This part stands between the two frame plates of a spraying drone and carries its front left arm. Datum: the arm's axis on the post's outer face; y toward the tank, z up.

- Plates: faces at z = -31 and z = 54, each 3 mm thick. Each has M5 holes at y = ±33.7 and 5 mm dowels at y = ±22, all within 5 mm behind the outer face.
- Arm root, outside: four M5 screws and two dowels on a 38 mm circle. The pattern is turned by 10°, so the dowel nearer the tank sits 3.3 mm low. The screws come from inside.
- A bundle of leads needs a 25 mm way on the axis.
- Load: 218 N upward, 840 mm out from the face.
- Sixty a year.

The arm tries to tip the post with 183 N m. Over 85 mm of height, that becomes a push and a pull of 2.15 kN in the two plates. Screws in clearance holes would slip under that, so dowels carry it: two at each end, about 1.1 kN and 55 MPa in shear each.

The post is milled from 6061-T6 plate. It is 10 mm thick, which leaves 2.5 mm beside each 5 mm dowel, and 94 mm wide, so the M5 threads in its edges stand 13 mm from the ends. These threads are 11 mm deep.

The 25 mm way lies on the arm's axis. Around it are four 5.5 mm holes and two reamed ones, turned by 10° with the root. The post stays solid: the arm sits low, and its root backs onto most of the height.

The part in build123d (millimetres):

```python
"""Left shoulder post. Here z counts from the ground: the arm's axis, the brief's z = 0, lies at z = 568."""

import math
from collections import namedtuple
from build123d import *

PITCH = {3: 0.5, 4: 0.7, 5: 0.8, 6: 1.0, 8: 1.25, 12: 1.25}  # ISO 261; M12 is fine, the others coarse
CLEAR = {3: 3.4, 4: 4.5, 5: 5.5, 6: 6.6}  # ISO 273 medium
DOWEL_D, DOWEL_LEN, DOWEL_PRESS, DOWEL_SLIP = 5, 10, 0.02, 0.03  # ISO 2338 m6
Bay = namedtuple("Bay", "name turn splay top arm_z roll")
FRONT = Bay("Front", 0, 21, 622, 568, 10)  # the hinge's roll lets the motor dip under the rear arm
REAR = Bay("Rear", 180, 22.5, 667, 633, 0)
PLATE_T, BELLY_Z = 3, 534
DECK_Z = BELLY_Z + PLATE_T
SHOULDER_AT = (184, 142)
SHOULDER_W = 94
POST_T = 10
POST_SKIN = 2.5
POST_RIM = (6, 14)
POCKET_R = 4.5
POST_DOWEL_Y = 22
ROOT_PCD = 38
CABLE_WAY = 25
LEG_TOP = (130, 144)
LEG_SCREWS = [(x, 6) for x in (-21, 21)]
X = Vector(1, 0, 0)
Z = Vector(0, 0, 1)
SIDES = (1, -1)
CUT = Mode.SUBTRACT


def sin(a):
    return math.sin(math.radians(a))


def cos(a):
    return math.cos(math.radians(a))


def spot(place, *point):
    """A point of a placed frame."""
    return (place * Pos(*point)).position


def facing(at, way, x_dir=None):
    return Location(Plane(origin=at, x_dir=x_dir, z_dir=way))


def block(xs, ys, zs, r=0, mode=Mode.ADD):
    """A block between limits, its upright edges rounded."""
    prism([(xs[0], ys[0], r), (xs[1], ys[0], r), (xs[1], ys[1], r), (xs[0], ys[1], r)], zs, mode=mode)


def about(size, middle=0):
    return middle - size / 2, middle + size / 2


def rod(d, at, way, length, mode=Mode.ADD):
    with Locations(facing(at, way)):
        Cylinder(d / 2, length, align=(Align.CENTER, Align.CENTER, Align.MIN), mode=mode)


def outline(corners):
    """A sketch through corners (u, v) or (u, v, radius)."""
    with BuildSketch(mode=Mode.PRIVATE) as sketch:
        Polygon(*[c[:2] for c in corners], align=None)
        for u, v, r in (c for c in corners if len(c) > 2 and c[2]):
            fillet(sketch.vertices().sort_by_distance((u, v, 0))[0], r)
    return sketch.sketch


def prism(corners, span, plane=Plane.XY, mode=Mode.ADD):
    extrude(plane.offset(span[0]) * outline(corners), span[1] - span[0], dir=plane.z_dir, mode=mode)


Hole = namedtuple("Hole", "at along d depth kind", defaults=["drilled"])  # or "reamed", "dowel" (reamed, blind), "tapped" (blind), "tapped through"


def drill(holes):
    for h in holes:
        rod(h.d, h.at, h.along, h.depth, CUT)
        if h.kind == "tapped":
            rod(tap_drill(h.d), h.at, h.along, h.depth + 3 * PITCH[h.d], CUT)
        if h.kind == "dowel":
            rod(pilot := round(h.d - 0.2, 1), h.at, h.along, h.depth + 0.7, CUT)
            with Locations(facing(h.at, h.along) * Pos(0, 0, h.depth + 0.7 + 0.15 * pilot)):
                Cone(pilot / 2, 0, 0.3 * pilot, mode=CUT)


def tap_drill(d):
    return round(d - PITCH[d] + 0.01, 1)


def both(points):
    return [(x, s * y) for x, y in points for s in SIDES]


def shoulder_frame(bay, side):
    """In the bay: on the shoulder post's outer face, x along the side arm."""
    return Pos(SHOULDER_AT[0], side * SHOULDER_AT[1], 0) * Rot(0, 0, side * (90 - bay.splay))


def shoulder_screws(bay):
    """On the post: its edge screws, of which one also holds the leg socket."""
    at = spot(shoulder_frame(bay, 1).inverse(), LEG_TOP[0] + LEG_SCREWS[1][0], LEG_TOP[1] + LEG_SCREWS[1][1], 0)
    return [(at.X, at.Y), (at.X, -at.Y)]


POST_DOWELS = both([(-POST_T / 2, POST_DOWEL_Y)])
ROOT_DOWELS = about(ROOT_PCD)
DOWEL_SUNK = DOWEL_LEN - PLATE_T + 0.2


def dowel_hole(at, way, sunk=DOWEL_SUNK):
    return Hole(at, way, DOWEL_D - DOWEL_PRESS, sunk + 0.3, "dowel")


def root_screws(roll=0):
    return [(ROOT_PCD / 2 * cos(roll + a), ROOT_PCD / 2 * sin(roll + a)) for a in range(45, 360, 90)]


def post_holes(z, roll, edge_screws, top):
    holes = [Hole((-POST_T, y, z + h), X, CLEAR[5], POST_T) for y, h in root_screws(roll)]
    holes += [Hole((-POST_T, r * cos(roll), z + r * sin(roll)), X, DOWEL_D + DOWEL_SLIP, POST_T, "reamed") for r in ROOT_DOWELS]
    return holes + [Hole((x, y, h), way, 5, 11, "tapped") for x, y in edge_screws for h, way in ((DECK_Z, Z), (top, -Z))]


def shoulder_post_holes(bay, side):
    dowels = [dowel_hole((x, y, z), way) for x, y in POST_DOWELS for z, way in ((DECK_Z, Z), (bay.top, -Z))]
    return post_holes(bay.arm_z, -side * bay.roll, shoulder_screws(bay), bay.top) + dowels


def post_pocket(width, zs):
    low, high = (width / 2 - rim for rim in POST_RIM)
    prism([(-low, zs[0], POCKET_R), (low, zs[0], POCKET_R), (high, zs[1], POCKET_R), (-high, zs[1], POCKET_R)], (-POST_T, -POST_SKIN), Plane.YZ, CUT)


bay = FRONT
side = 1

with BuildPart() as post:
    block((-POST_T, 0), about(SHOULDER_W), (DECK_Z, bay.top))
    if bay == REAR:
        post_pocket(SHOULDER_W, (DECK_Z + 18, bay.arm_z - 24))
    rod(CABLE_WAY, (0, 0, bay.arm_z), -X, POST_T, CUT)
    drill(shoulder_post_holes(bay, side))

result = post.part
```
